Needed, 50,000 times a year: the gear that turns the upper rotor of a toy drone at up to 3,550 rpm. It sits on a 1.5 mm steel shaft that has a ground flat, 0.15 mm deep, from 0.5 to 2.7 mm above the gear's underside. A nylon pinion of 9 teeth, module 0.3 and 20°, with a profile shift of +0.3 module, stands 12.15 mm from the shaft, and the ratio must be 8:1. At rest the gear stands on a thrust face below. In flight it rises 0.3 mm and pushes with 0.28 N against a bronze flange of 3.5 mm diameter, which at rest lies 3.9 mm above the underside. An idler overhangs the teeth from 2.4 mm up. The peak torque is 11 mN m, when the upper rotor is blocked and takes all that the motor gives at its current limit, and every tenth of a gram counts.

Eight to one on a 9-tooth pinion means 72 teeth, which at module 0.3 gives a wheel 22 mm across. The peak tooth force is 11/10.8 = 1.02 N. With a form factor of 0.4 it bends a tooth with 1.02/(1.6 × 0.3 × 0.4) = 5.3 MPa, which acetal bears easily, so a face of 1.6 mm is enough, and it stays 0.5 mm below the idler when the gear rises.

I mould it in acetal, which pairs well with the nylon pinion, directly over the shaft. The plastic fills the ground flat and forms a key. As the flat is closed at both ends, the same key also holds the gear lengthwise, so there is no press fit to split the small hub.

The hub is 3.4 mm across and 3.9 mm high, and its end face passes the lift to the bronze flange. To save weight the web is only 0.8 mm thick and has six holes of 4.6 mm, and the rim stands on one side of it.

CAD program (build123d, mm):

```python
"""Inner gear."""

from functools import cache
from math import acos, cos, pi, radians, sin, tan
from build123d import *

DRAFT = 0.6
UP = (Align.CENTER, Align.CENTER, Align.MIN)
MODULE, PRESSURE, SHIFT, DEDENDUM = 0.3, 20, 0.3, 1.35
GEAR_TEETH = 72
WHEEL_THIN = 0.05
GEAR_TIP = 0.03
GEAR_FACE = 1.6
GEAR_WEB = 0.8
GEAR_RIM_R = 9.4
GEAR_HOLE_D = 4.6
GEAR_HOLE_R = 6
INNER_HUB_H = 3.9
INNER_D = 1.5
GEAR_FLAT, GEAR_FLAT_SPAN = 0.15, (0.5, 2.7)  # under the inner gear, from its underside


def lean(height, draft=DRAFT):
    return abs(height) * tan(radians(draft))


def outline(points, plane=Plane.XY):
    with BuildSketch(plane) as sketch:
        with BuildLine():
            Polyline(*points, close=True)
        make_face()
    return sketch.sketch


def spun(*points):
    """A body of revolution about z through (radius, height) points."""
    with BuildPart() as body:
        revolve(outline(points, Plane.XZ), Axis.Z)
    return body.part


def post(d, root, tip, lead_in=0.0, draft=DRAFT):
    """A boss or core pin along z that narrows from its root to its tip."""
    r, way = d / 2 - lean(tip - root, draft), 1 if tip > root else -1
    end = [(r, tip - way * lead_in), (r - lead_in, tip)] if lead_in else [(r, tip)]
    return spun((0, root), (d / 2, root), *end, (0, tip))


def flat(d, deep, start, end):
    """What a flat on its +x side takes off a shaft, between two heights; in a seat it stands as the key."""
    with BuildPart() as body:
        with Locations((d / 2 - deep, 0, (start + end) / 2)):
            Box(deep + 0.2, d, abs(end - start), align=(Align.MIN, Align.CENTER, Align.CENTER))
    return body.part


def involute(angle):
    return tan(angle) - angle


def teeth(count, shift, thin=WHEEL_THIN, short=0.0):
    """A spur gear's outline, with a tooth on +x."""
    pitch, pressure = MODULE * count / 2, radians(PRESSURE)
    base, tip, root = pitch * cos(pressure), pitch + MODULE * (1 + shift) - short, pitch - MODULE * (DEDENDUM - shift)
    thickness = MODULE * (pi / 2 + 2 * shift * tan(pressure)) - thin
    half = lambda r: thickness / (2 * pitch) + involute(pressure) - involute(acos(min(base / r, 1)))
    start = max(root, base)
    flank = [start, 0.55 * start + 0.45 * tip, tip]
    at = lambda r, side, n=0: (r * cos(2 * pi * n / count + side * half(r)), r * sin(2 * pi * n / count + side * half(r)))
    with BuildLine() as tooth:
        for side in (-1, 1):
            ThreePointArc(*[at(r, side) for r in flank])
            if root < base:
                Line(at(root, side), at(base, side))
        Line(at(tip, -1), at(tip, 1))
        Line(at(root, 1), at(root, -1, 1))
    with BuildSketch() as gear:
        make_face([edge.rotate(Axis.Z, 360 * k / count) for k in range(count) for edge in tooth.edges()])
    return gear.sketch


def main_gear(shaft_d, hub_h):
    """A wheel with a rim, a pierced web and a hub that is still solid."""
    with BuildPart() as gear:
        extrude(teeth(GEAR_TEETH, -SHIFT, short=GEAR_TIP), GEAR_FACE)
        add(post(2 * GEAR_RIM_R, GEAR_FACE, GEAR_WEB), mode=Mode.SUBTRACT)
        add(post(shaft_d + 1.9, 0, hub_h, draft=0))
        with PolarLocations(GEAR_HOLE_R, 6):
            Cylinder(GEAR_HOLE_D / 2, GEAR_FACE, align=UP, mode=Mode.SUBTRACT)
    return gear.part


@cache
def make_inner_gear():
    """Moulded over the inner shaft, and keyed in its flat."""
    with BuildPart() as gear:
        add(main_gear(INNER_D, INNER_HUB_H))
        Hole(INNER_D / 2)
        add(flat(INNER_D, GEAR_FLAT, *GEAR_FLAT_SPAN))
    return gear.part


result = make_inner_gear()
```
